An electric screwdriver with a 35 mm round body, weighing 0.5 kg, stands upright on a sliding bar of a four-spindle screwdriving head. This part is the rear half of its grip; a separate cap closes the front, stopping 0.8 mm short, with M3 screws 21.5 mm either side of the driver's axis and 11 mm above and below mid-height. The bar's face is 55 mm behind the axis. It has M4 nuts 43 mm apart at mid-height that slide along a slot, and a groove 5 mm wide and 1.7 mm deep, 12 mm lower. A rest under the driver's collar takes M4 screws 25 mm behind the axis, 8 mm either side. Neighbouring drivers come as close as 60 mm, and a block hangs 21 mm above mid-height; the end of a spring-loaded rod comes down through it, to 16.8 mm above mid-height at the lowest. Torque reaches 1.2 N m, thrust 45 N. Make 240 a year.

The grip must resist 1.2 N m on a 17.5 mm radius, or 69 N round the body. The rest lies under the collar and can't stop the driver from being pushed up, so the grip also takes the 45 N of thrust along the body: 82 N together. A half bore of 35 mm, closed by the cap's four M3 screws, spreads the grip round the body, and the 0.8 mm gap lets them pinch.

The block is milled from 6061: 52 mm wide, 55 mm deep, 32 mm high, anodised. That keeps 8 mm to the nearest neighbour, 5 mm below the block above and 0.8 mm below the rod's end at its lowest, so the part can't grow taller.

Two M4 screws pass from front to back into the sliding nuts. Their holes are 4.5 mm at the front and opened to 5.2 mm for the last 32 mm, which eases such deep drilling. A tongue 4.95 mm wide and 1.5 mm high runs in the bar's groove, so the driver stays upright when its pitch is reset.

The part moves with every screw, so a pocket 34 mm wide is cut from the back. It leaves two 9 mm legs on the bar and 18.5 mm of metal behind the bore, where the rest's M4 threads go.

The part in CadQuery (millimetres):

```python
"""Driver clamp. Its tongue runs in the slide bar's lower groove, and keeps the driver upright at every pitch."""

import cadquery as cq

HEAD_Y = 533
BAR_T = 10
BIT_Y = 455
FEED_GUIDE_H = 13
BAR_Y = HEAD_Y - BIT_Y - FEED_GUIDE_H - BAR_T
T_NUT_HOLES = 43
BAR_GROOVES, BAR_GROOVE_W, TONGUE_H, TONGUE_PLAY = 24, 5, 1.5, 0.05
CLAMP_W = 52
CLAMP_H = 32
DRIVER_D = 35
CAP_SCREWS = (T_NUT_HOLES, 22)
REST_SCREWS = [(-8, 25), (8, 25)]
PITCH = {3: 0.5, 4: 0.7, 5: 0.8, 6: 1, 8: 1.25}
CLEARANCE = {3: 3.4, 4: 4.5, 5: 5.5, 6: 6.6, 8: 9}
DRILL_POINT = 0.3


def drill(places, d, depth):
    """A blind hole that ends in the drill's point."""
    hole = (
        cq.Workplane("XZ")
        .polyline([(0, 0), (d / 2, 0), (d / 2, -depth), (0, -depth - DRILL_POINT * d)])
        .close()
        .revolve(360, (0, 0, 0), (0, 1, 0))
        .val()
    )
    return places.eachpoint(lambda loc: hole.moved(loc), True)


def tap(body, places, m, depth):
    """A blind tapped hole, drilled four pitches deeper than its thread."""
    return body.cut(drill(places, m - PITCH[m], depth + 4 * PITCH[m])).cut(places.circle(m / 2).extrude(-depth))


clamp = cq.Workplane("XY").box(CLAMP_W, BAR_Y, CLAMP_H, centered=(True, False, True))
clamp = clamp.union(
    cq.Workplane("XY", origin=(0, BAR_Y, -BAR_GROOVES / 2)).box(
        CLAMP_W, TONGUE_H, BAR_GROOVE_W - TONGUE_PLAY, centered=(True, False, True)
    )
)
clamp = clamp.cut(cq.Workplane("XY").circle(DRIVER_D / 2).extrude(CLAMP_H / 2, both=True))

# lightens the slide
clamp = clamp.cut(cq.Workplane("XY", origin=(0, BAR_Y, 0)).box(34, 38, CLAMP_H).edges("|Z").fillet(8.5))

clamp = clamp.cut(cq.Workplane("XZ").rarray(T_NUT_HOLES, 1, 2, 1).circle(CLEARANCE[4] / 2).extrude(-BAR_Y))
clamp = clamp.cut(drill(cq.Workplane("ZX", origin=(0, BAR_Y, 0)).rarray(1, T_NUT_HOLES, 1, 2), 5.2, 32))
clamp = tap(clamp, cq.Workplane("XZ").rarray(*CAP_SCREWS, 2, 2), 3, 11)
clamp = tap(
    clamp,
    cq.Workplane("YX", origin=(0, 0, -CLAMP_H / 2)).pushPoints([(y, x) for x, y in REST_SCREWS]),
    4,
    11,
)

result = clamp
```
